Top plate of a pallet carrier, 60 a year, under 25 kg. Datum: carrier's centre, on its cross beams' tops; x across, y forward.

- Beams at y ±160, ±428: M8 threads at x ±330, and at x 0 on the inner two.
- Two lifting beams stand on the plate at x ±192, screwed through it into the cross beams at 40 to each side. Together they carry 12.3 kN. Leads: (168, -215), (-168, 215).
- Hanging below: corner hoods, M5 at (±270, ±490), (±375, ±495), (±275, ±595); edge strips, M5 at (±429, 0 and ±360), (±170, ±649).
- Scanners below, M5 from above: (-388, 608 ±35), (388, -608 ±35).
- Closable openings over the wheel motors, (±172, 0), flush under the lifting beams.
- M12 threads for other units: (±300, ±488).
- Room: 910 x 1,350; racks pass 30 above the cross beams.

The lifting beams themselves carry the pallet's weight across to the cross beams, so this plate is mostly squeezed and hardly bent. That allows aluminium: 888 x 1,328 x 6 mm of 5052 weighs about 19 kg, where steel would weigh 55.

It is laser cut with all plain openings, then drilled and tapped in a jig and powder coated. The edges step in by 5 between the corners.

The deck's own M8 screws and the scanners' M5 are countersunk, so that other units find a flat top. Over each wheel motor a window of 118 x 148 lies in a rebate 3 deep, milled on the router, and a 3 mm cover closes it flush.

Hoods and edge strips hang from threads in the plate itself, which saves nuts on top. The M12 threads are also only 6 deep, so heavy units need more than those four screws.

The model, in CadQuery:

```python
"""Carrier deck; z = 0 is its top face, 6 above the cross beams' tops."""

import cadquery as cq

CLEAR = {5: 5.5, 8: 9}
SUNK_HEAD = 2.24  # ISO 10642: head over thread diameter


def grid(xs, ys):
    return [(x, y) for x in xs for y in ys]


def half_turns(places):
    """The places, and the same ones turned by 180 degrees about z."""
    return places + [(-x, -y) for x, y in places]


def sunk(m):
    """Hole diameter, countersink diameter and angle for a countersunk screw."""
    return CLEAR[m], round(SUNK_HEAD * m + 0.6, 1), 90


def window(places, width, height, radius, depth):
    """Round-cornered blocks from z = -depth to 0."""
    return (
        cq.Workplane("XY")
        .pushPoints(places)
        .rect(width, height)
        .extrude(-depth)
        .edges("|Z")
        .fillet(radius)
    )


CARRIER_X = 455
CARRIER_Y = 675
CARRIER_DECK_T = 6
CORNER = 215
CORNER_R = 70
HOOD_INSET = 8
WEB_YS = (160, 428)
CORNER_X, CORNER_Y = CARRIER_X - CORNER, CARRIER_Y - CORNER
HOOD_TOP_SCREWS = [(30, 30), (135, 35), (35, 135)]
SCANNER_AT = (148, 148)
LIFT_X = 192
LIFT_BOLT_X = 40
DECK_BOLT_X = 330
SCANNER_PCD = 70
SCANNER_SCREWS = [(SCANNER_AT[0] + side * SCANNER_PCD / 2, SCANNER_AT[1]) for side in (-1, 1)]
RIM_X, RIM_Y = CARRIER_X - HOOD_INSET - 18, CARRIER_Y - HOOD_INSET - 18
RIM_SCREWS = grid((-RIM_X, RIM_X), (-360, 0, 360)) + grid((-170, 170), (-RIM_Y, RIM_Y))

BEAM_YS = [end * y for end in (-1, 1) for y in WEB_YS]
MODULE_HOLES = grid((-300, 300), (-488, 488))  # M12, for other units on top
DECK_BOLTS = grid((-DECK_BOLT_X, DECK_BOLT_X), BEAM_YS) + grid((0,), (-WEB_YS[0], WEB_YS[0]))
LIFT_BOLTS = grid([lift + bolt for lift in (-LIFT_X, LIFT_X) for bolt in (-LIFT_BOLT_X, LIFT_BOLT_X)], BEAM_YS)
ACCESS = grid((-172, 172), (0,))
ACCESS_X = 75
ACCESS_Y = 90
ACCESS_T = 3
LIFT_LEAD = (-24, -215)
ACCESS_SCREWS = [
    (x + u, y + v)
    for x, y in ACCESS
    for u, v in grid((8 - ACCESS_X, ACCESS_X - 8), (8 - ACCESS_Y, ACCESS_Y - 8))
]

# The hood's screws lie alike in all four corners; the scanners sit in two opposite ones
hood_screws = [
    (i * (CORNER_X + x), j * (CORNER_Y + y))
    for x, y in HOOD_TOP_SCREWS
    for i, j in grid((-1, 1), (-1, 1))
]
scanner_screws = half_turns([(-CORNER_X - y, CORNER_Y + x) for x, y in SCANNER_SCREWS])
lift_leads = half_turns([(LIFT_X + LIFT_LEAD[0], LIFT_LEAD[1])])

# Plate, with its edges set back by a step between the corners
x, y, step = CARRIER_X - 11, CARRIER_Y - 11, 5
quarter = [(x - step, CORNER_Y), (x, CORNER_Y + 12), (x, y), (CORNER_X + 12, y), (CORNER_X, y - step)]
half = quarter + [(-u, v) for u, v in reversed(quarter)]

deck = (
    cq.Workplane("XY")
    .polyline(half_turns(half))
    .close()
    .extrude(-CARRIER_DECK_T)
    .edges("|Z")
    .filter(lambda e: abs(e.Center().x) + abs(e.Center().y) > x + y - 1)
    .fillet(CORNER_R - 11)
)

# Access openings, with rebates for their covers
deck = deck.cut(window(ACCESS, 2 * (ACCESS_X - 16), 2 * (ACCESS_Y - 16), 10, CARRIER_DECK_T))
deck = deck.cut(window(ACCESS, 2 * (ACCESS_X + 0.4), 2 * (ACCESS_Y + 0.4), 8.4, ACCESS_T))

# Holes, all of them through; threads at their nominal diameter
result = (
    deck.faces(">Z").workplane(origin=(0, 0, 0))
    .pushPoints(LIFT_BOLTS).hole(CLEAR[8])
    .pushPoints(lift_leads).hole(16)
    .pushPoints(DECK_BOLTS).cskHole(*sunk(8))
    .pushPoints(scanner_screws).cskHole(*sunk(5))
    .pushPoints(MODULE_HOLES).hole(12)
    .pushPoints(hood_screws + RIM_SCREWS).hole(5)
    .pushPoints(ACCESS_SCREWS).hole(3)
)
```
